Tyre for a small combat robot that drives on painted wood and steel floors, either way up.
- Hub: nylon rim, 67 mm diameter and 18 mm wide, with a 69 mm lip, 1.2 mm wide, at each edge.
- Size over the tread: 74 mm, within 1 mm, because it sets the blade's height.
- The blade sweeps 4.5 mm from the tyre's inner face, so nothing may bulge sideways past the rim.
- Grip matters more than wear. Up to 1.1 N m can reach one wheel if it jams, about 30 N at the tread.
- It must stay on in a 200 N landing and under sideways scrubbing as the robot turns.
- 400 a year; only a simple, cheap tool can be paid for.

Natural rubber grips smooth floors well and stretches over the hub's lips without tearing. A plain ring can be pressed in a simple two-part mould that splits round the middle of the tread, and 400 a year are enough to pay for it.

The bore is 66.4 mm, 0.6 mm under the rim, so the tyre sits slightly stretched. A 69 mm recess at each edge, 1.2 mm wide, takes the hub's lip and stops the tyre walking sideways as the robot turns. Fitting it over the lip stretches the bore by about 4%. Glue then carries the drive torque.

The tread is smooth, 74 mm over the outside and 3.8 mm thick as moulded, thinning to 2.5 mm over the lips. Width matches the rim at 18 mm, and the outer edges have a 0.5 mm chamfer.

The model, in CadQuery:

```python
"""Tyre."""

import cadquery as cq

TYRE_D, TYRE_W, TYRE_EDGE = 74, 18, 0.5
RIM_D = 67
LIP_D, LIP_W = 69, 1.2  # a lip at each edge of the rim keeps the tyre on
TYRE_STRETCH = 0.6  # the tyre's bore is this much under the rim

tyre = (
    cq.Workplane("XY")
    .circle(TYRE_D / 2)
    .extrude(TYRE_W)
    .edges("%CIRCLE")
    .chamfer(TYRE_EDGE)
)
tyre = tyre.cut(cq.Workplane("XY").circle((RIM_D - TYRE_STRETCH) / 2).extrude(TYRE_W))
for z in (0, TYRE_W - LIP_W):
    tyre = tyre.cut(cq.Workplane("XY", origin=(0, 0, z)).circle(LIP_D / 2).extrude(LIP_W))

result = tyre
```
